A dredging head's slurry pipe ends in a DN250 PN10 flange, and the suction hose's steel spigot needs the matching half, so that the hose can be unbolted with its clamp left on; four a year. Centred on the pipe, the fixed flange is 395 mm across with a 257 mm bore and twelve M20 threads, 25 mm deep, on a 350 mm circle; a 2 mm gasket lies between, the spigot is a 273 × 8 mm steel pipe standing on the far face, and two 12 mm lugs sit against the rim on opposite sides. Slurry passes at up to 1 bar of suction, the hose tugs as the head tilts, and the bolts are M20 × 50.

The joint is made by hand on deck, so the half that comes off has plain 22 mm holes and the threads stay in the fixed one. Outside, bolt circle and hole count follow DN250 PN10.

The bore is 257 mm, the same as the pipe's and the spigot's. The spigot therefore stands on the face and is welded outside, and sand finds no step to wear at.

Pressure asks little: 1 bar of suction on the bore is 5 kN, and it presses the two halves together, so the twelve M20 bolts only have to squeeze the gasket and hold against the hose's tug. The 25 mm thickness keeps the face flat after welding and while the hose tugs. It also suits the bolt: 50 − 25 − 2 leaves 23 mm in the 25 mm thread, so the tip doesn't stand out behind.

The ring is cut from S355 plate, which welds readily to the pipe and lugs. Rim and bore are broken by 0.5 mm.

The part in build123d (millimetres):

```python
"""Coupling flange."""

import math
from build123d import *

CLEAR = {3: 3.4, 4: 4.5, 6: 6.6, 8: 9, 10: 11, 12: 13.5, 16: 17.5, 20: 22, 24: 26}
DN250 = dict(pipe=273, wall=8, flange=395, circle=350, bolts=12)  # EN 1092-1 PN10
FLANGE_T = 25
EDGE_BREAK, HAND_OPENING = 0.5, 150  # the chamfer on cut edges that a hand meets, and the least opening that gets it


def circle_of(d, count, start=0.5):
    """Points on a bolt circle; start is in pitches from the x axis."""
    return [(d / 2 * math.cos(math.tau * (k + start) / count), d / 2 * math.sin(math.tau * (k + start) / count)) for k in range(count)]


def disc(d):
    return Face(Wire.make_circle(d / 2))


def plate(face, t, holes=None, windows=()):
    """A flat piece on z = 0; holes: {diameter: points}."""
    with BuildPart() as part:
        extrude(face, amount=t, dir=(0, 0, 1))
        for d, points in (holes or {}).items():
            with Locations(*points):
                Hole(d / 2)
        for window in windows:
            extrude(window, amount=t, dir=(0, 0, 1), mode=Mode.SUBTRACT)
    return part.part


def ring(d, bore, t, holes=None):
    return plate(disc(d), t, {bore: [(0, 0)], **(holes or {})})


def flange_holes(size):
    return circle_of(size["circle"], size["bolts"])


def bore_of(size):
    return size["pipe"] - 2 * size["wall"]


body = ring(DN250["flange"], bore_of(DN250), FLANGE_T, {CLEAR[20]: flange_holes(DN250)})
faces = Plane.XY

with BuildPart() as part:
    add(body)
    rims = [wire for face in part.faces().filter_by(faces) for wire in face.wires() if wire.length > math.pi * HAND_OPENING]
    chamfer([edge for rim in rims for edge in rim.edges()], EDGE_BREAK)

result = part.part
```
